An ISO 15552 air cylinder of 32 mm bore stands upright, rod down, in front of a beam and works a stop gate. Please design the bracket between them.

Datum: the cylinder's axis and its lower end face. That face has four M6 threads on a 32.5 mm square and a 30 mm collar, 18 mm long, that points down. The beam's face is upright, 25 mm from the axis. It has two holes for M8 screws, at y = ±30, 10 mm below the datum face. Guide blocks on the same beam leave 204 mm between them. The rod's coupling rises to 26 mm below the datum face.

The cylinder pushes and pulls with up to 121 N. The place is wiped daily. 20 a year.

A single block can hold the cylinder on its top and meet the beam with its back edge. I mill it from 6061, 52 × 80 × 20 mm.

The thickness is tied from both sides: the collar needs 18 mm, and the coupling comes up to 26 mm. At 20 mm the collar stays inside, and 6 mm is left below.

A 30.2 mm bore with a small lead-in centres the collar, and four 6.6 mm holes take screws from below. Two M8 threads, 18 mm deep, enter the back edge 60 mm apart, which keeps them clear of the cylinder's screws.

The thrust tips the block with 121 × 25 = 3 N·m. Over the 10 mm from screws to lower edge that is about 300 N, shared by two M8 screws.

The model, in build123d:

```python
"""Cylinder mount. Its origin is on the cylinder's axis at the block's underside, 20 below the datum face; +x points to the beam, and z up."""

from build123d import *

PX = (1, 0, 0)
SIDES = (-1, 1)  # front and rear, or left and right
DOWN = (Align.CENTER, Align.CENTER, Align.MAX)
CLEAR = {3: 3.4, 4: 4.5, 5: 5.5, 6: 6.6, 8: 9, 10: 11, 12: 13.5, 16: 17}  # clearance holes
PITCH = {3: 0.5, 4: 0.7, 5: 0.8, 6: 1, 8: 1.25, 10: 1.5, 12: 1.75, 12.7: 1.27, 16: 2, 20: 2.5}
LEAD_IN = 0.5  # chamfer on bores, spigots and shaft ends


def grid(w, h, x=0, y=0):
    """The corners of a rectangle."""
    return [(x + i * w / 2, y + j * h / 2) for i in SIDES for j in SIDES]


def column(h, x=0, y=0):
    """Two points one above the other."""
    return [(x, y + j * h / 2) for j in SIDES]


LENGTH = 2200
TUBE = 50
IN_X = LENGTH / 2 - TUBE
END_T = 15
CYLINDER_X = 1010
CYLINDER_HOLES = grid(32.5, 32.5)
MOUNT = (52, 80, 20)
MOUNT_PITCH = 60
BEAM_X = IN_X - END_T


def facing(point, way):
    """A place whose z points along way."""
    return Location(Plane(point, z_dir=way))


def drill(points, d):
    """Through holes along z."""
    with Locations(*points):
        Hole(d / 2)


def tap_blind(places, d, depth):
    """Threads at their major diameter, with three pitches of tap drill under them."""
    with Locations(*places):
        CounterBoreHole(round(d - PITCH[d], 1) / 2, d / 2, depth, depth + 3 * PITCH[d])


def bore(places, d, depth=None):
    """A seat with its lead-in."""
    with Locations(*places):
        Hole(d / 2, depth)
        Cone(d / 2, d / 2 + LEAD_IN, LEAD_IN, align=DOWN, mode=Mode.SUBTRACT)


def oblong(w, h, radius=2, x=0, y=0):
    with BuildSketch() as shape:
        with Locations((x, y)):
            RectangleRounded(w, h, radius) if radius else Rectangle(w, h)
    return shape.sketch


reach = BEAM_X - CYLINDER_X
with BuildPart() as mount:
    extrude(oblong(*MOUNT[:2], 3, reach - MOUNT[0] / 2), amount=MOUNT[2])
    bore([Pos(0, 0, MOUNT[2])], 30.2)
    drill(CYLINDER_HOLES, CLEAR[6])
    tap_blind([facing((reach, y, MOUNT[2] / 2), PX) for _, y in column(MOUNT_PITCH)], 8, 18)

result = mount.part
```
